This is the most heavily loaded compound gear in a steering servo: it carries 109 N mm when the motor stalls at full voltage. Take its underside as zero.

An acetal pinion of 8 teeth, module 0.35, 28 degrees, drives it 3.625:1 from an axis 6.5 mm to one side; that pinion spans -0.25 to 2.3 mm. On the other side, 7.2 mm away, it drives the acetal output wheel of 22 teeth, module 0.45, 25 degrees, at 22:9. That wheel lies between 2.4 and 6.3 mm. Below it, the output's hub is 3.5 mm across, and our gear must pass it.

It turns at 170 rpm on a fixed steel pin of 1.2 mm, resting on a 2 mm ring at -0.05 mm. A fixed boss limits it at 6.45 mm. Conditions are greased, dusty and damp. We use 300,000 a year and want a low price.

109 N mm on a 9-tooth pinion of 2.09 mm working radius is 52 N. Over the output wheel's 3.9 mm face, that puts about 60 MPa at the root, and the large wheel's teeth see rather more (estimates, to be tested). Plain acetal yields near 65 MPa. Nylon with 30% glass keeps about 110 even when damp, and still moulds at a low price.

The wheel has 29 teeth and a 2.2 mm face. At 10.6 mm across, it passes the output's hub by about 0.15 mm. The pinion runs the full height to 6.35 mm, 5.16 mm over its tips. Nine teeth would be undercut at 25 degrees, so they are shifted outward by 0.27 module.

The 1.23 mm bore goes through the whole height, which spreads the load along the pin. The gate is sunk in a well 2.8 mm from the axis, clear of the ring on which the gear rests.

The part in CadQuery (millimetres):

```python
"""Third gear."""

import cadquery as cq
from math import acos, cos, degrees, pi, radians, sin, tan

LEAD_IN = 0.3
MESHES = ((0.2, 10, 46), (0.25, 10, 42), (0.35, 8, 29), (0.45, 9, 22))
X_OUTPUT, X_MIDDLE, X_MOTOR, X_OUTER = 7.0, -0.2, -5.8, -6.7
CENTRES = (X_MIDDLE - X_MOTOR, X_MIDDLE - X_OUTER, X_MIDDLE - X_OUTER, X_OUTPUT - X_MIDDLE)
FORMS = ((20, 0.2, 2.5, 9.44), (25, 0.3, 3.12, 10.84), (28, 0.55, 3.74, 10.6), (25, 0.27, 5.16, 10.94))
FEET = ((1.82, 8.76), (2.24, 9.96), (2.48, 9.36), (3.68, 9.32))  # diameters at which the flanks of pinion and wheel run into their full round roots
THINNING = ((0.015, 0.035), (0.015, 0.035), (0.01, 0.03), (0.01, 0.01))  # backlash off pinion and wheel, dry as moulded, with room for the nylon to swell
BORE_PLAY = 0.03
MIDDLE_PIN = dict(d=1.2, length=13.2, seat=1.6, collar_d=2.2, collar=0.4)
THIRD_WHEEL = 2.2
THIRD_HEIGHT = 6.35
THIRD_GATE = 2.8
WELL_D, WELL_DEPTH = 1.0, 0.2  # a well round each gate keeps its stub under the face


def polar(radius, angle):
    return radius * cos(radians(angle)), radius * sin(radians(angle))


def involute(angle):
    return tan(angle) - angle


def pinion_of(mesh):
    (module, count, _), (angle, shift, tip_d, _) = MESHES[mesh], FORMS[mesh]
    return module, count, radians(angle), shift, tip_d / 2, FEET[mesh][0] / 2, THINNING[mesh][0]


def wheel_of(mesh):
    module, pinion_count, angle, pinion_shift, *_ = pinion_of(mesh)
    count, tip_d = MESHES[mesh][2], FORMS[mesh][3]
    both = pinion_count + count
    working = acos(module * both / 2 * cos(angle) / CENTRES[mesh])
    shifts = (involute(working) - involute(angle)) * both / (2 * tan(angle))
    return module, count, angle, shifts - pinion_shift, tip_d / 2, FEET[mesh][1] / 2, THINNING[mesh][1]


def spur(teeth):
    """Outline of an involute spur gear with round roots that are tangent to the flanks; a tooth points along +x."""
    module, count, angle, shift, tip, foot, thinning = teeth
    pitch = module * count / 2
    base = pitch * cos(angle)
    thickness = module * (pi / 2 + 2 * shift * tan(angle)) - thinning
    start, step = max(base, foot), 360 / count
    knots = (start, (2 * start + tip) / 3, tip) if count < 17 else (start, tip)  # a pinion's flank takes two arcs
    spans = list(zip(knots, knots[1:]))

    def flank(radius, side):
        return radius, side * degrees(thickness / (2 * pitch) + involute(angle) - involute(acos(min(base / radius, 1))))

    outline = cq.Workplane("XY").moveTo(*polar(*flank(foot, -1)))
    for tooth in range(count):
        def spot(radius, turn):
            return polar(radius, tooth * step + turn)

        if start > foot:
            outline = outline.lineTo(*spot(*flank(start, -1)))
        for low, high in spans:
            outline = outline.threePointArc(spot(*flank((low + high) / 2, -1)), spot(*flank(high, -1)))
        outline = outline.threePointArc(spot(tip, 0), spot(*flank(tip, 1)))
        for low, high in reversed(spans):
            outline = outline.threePointArc(spot(*flank((low + high) / 2, 1)), spot(*flank(low, 1)))
        if start > foot:
            outline = outline.lineTo(*spot(*flank(foot, 1)))
        outline = outline.tangentArcPoint(spot(foot, step + flank(foot, -1)[1]), relative=False)
    return outline.close()


def socket(diameter, depth, draft=0.0, flare=LEAD_IN / 2):
    """A hole along +z from z = 0, with a lead-in at its mouth."""
    return (
        cq.Workplane("XZ")
        .polyline([(0, 0), (diameter / 2 + flare, 0), (diameter / 2, LEAD_IN), (diameter / 2 - tan(radians(draft)) * depth, depth), (0, depth)])
        .close()
        .revolve(360, (0, 0), (0, 1))
    )


def gate_well(radius):
    """The well in a gear's underside in which its pin gate breaks off. It lies on -x, so that the weld line runs through the unstressed middle of a tooth."""
    well = cq.Solid.makeCone(WELL_D / 2, (WELL_D - WELL_DEPTH) / 2, WELL_DEPTH)
    return cq.Workplane(obj=well).translate((-radius, 0, 0))


# The wheel stands on z = 0, the gear's underside, and the pinion runs up through it to the full height
result = (
    spur(wheel_of(2)).extrude(THIRD_WHEEL)
    .union(spur(pinion_of(3)).extrude(THIRD_HEIGHT))
    .cut(socket(MIDDLE_PIN["d"] + BORE_PLAY, THIRD_HEIGHT))
    .cut(gate_well(THIRD_GATE))
)
```
